The fixed half of a hinge, under the floor of a drone's parcel box. Two of them carry the door. Datum: hinge axis.

- The floor's underside is 3.5 mm above the axis; the box's front edge is 7.7 mm behind it.
- Two M3 bolts come down through the floor, 24 mm behind the axis and 9 mm to each side of the middle. Their lock nuts are 5.5 mm across flats and 4 mm high.
- A 3 mm pin, 40 mm long, stays fixed in this part. The door's knuckle, 20 mm long and 6.6 mm across, turns on it in the middle.
- The ground is 34.5 mm below the axis and stony, so little may hang down.
- A parcel sliding out over the open door can load each hinge with 25 N.
- 200 a year.

Height is short here. The leaf is 3 mm thick and fills the space from the floor down to 0.5 mm above the hinge axis. The nuts sink 1.2 mm into it, which leaves 1.8 mm under the bolts' clamp and brings the nuts that much further from the stones.

Two knuckles, 6.6 mm across, stand at the ends of the 40 mm width. The gap between them is 20.5 mm, so the door's knuckle has 0.25 mm a side. The pin's holes are 3.3 mm, which leaves a film for adhesive: the pin is bonded here and the door does the turning.

From the knuckles the leaf narrows to 30 mm and ends in a half circle round the bolts. PA12 printed from powder forms knuckles, leaf and nut seats in one piece, and can't rust.

The part in OpenSCAD (millimetres):

```openscad
// Box leaf.

$fn = 96;

CLEAR = 3.4;  // M3 clearance hole, ISO 273
PIN_SEAT_D = 3.3;  // printed hole that a 3 mm dowel is bonded in
HINGE_W = 30;
HINGE_L = 40;
LEAF_T = 3;
KNUCKLE_D = 6.6;
KNUCKLE_L = 40;
HINGE_OFFSET = LEAF_T + 0.5;
BOX_LEAF_HOLES = [[-24, -9], [-24, 9]];
NUT_SINK = 1.2;
NUT_ROOM_D = 8.6;
FAR = 400;  // longer than any cut

module leaf_outline() {
    translate([HINGE_W / 2 - HINGE_L, 0])
        circle(d = HINGE_W);
    polygon([
        [0, KNUCKLE_L / 2],
        [-8, KNUCKLE_L / 2],
        [HINGE_W / 2 - HINGE_L, HINGE_W / 2],
        [HINGE_W / 2 - HINGE_L, -HINGE_W / 2],
        [-8, -KNUCKLE_L / 2],
        [0, -KNUCKLE_L / 2]
    ]);
}

module box_leaf() {
    difference() {
        union() {
            translate([0, 0, HINGE_OFFSET - LEAF_T])
                linear_extrude(LEAF_T)
                    leaf_outline();
            rotate([90, 0, 0])
                cylinder(d = KNUCKLE_D, h = KNUCKLE_L, center = true);
        }
        cube([KNUCKLE_D + 1.6, KNUCKLE_L / 2 + 0.5, FAR], center = true);
        rotate([90, 0, 0])
            cylinder(d = PIN_SEAT_D, h = FAR, center = true);
        for (p = BOX_LEAF_HOLES)
            translate(p) {
                cylinder(d = CLEAR, h = FAR, center = true);
                translate([0, 0, HINGE_OFFSET - LEAF_T + NUT_SINK - LEAF_T])
                    cylinder(d = NUT_ROOM_D, h = LEAF_T);
            }
    }
}

box_leaf();
```
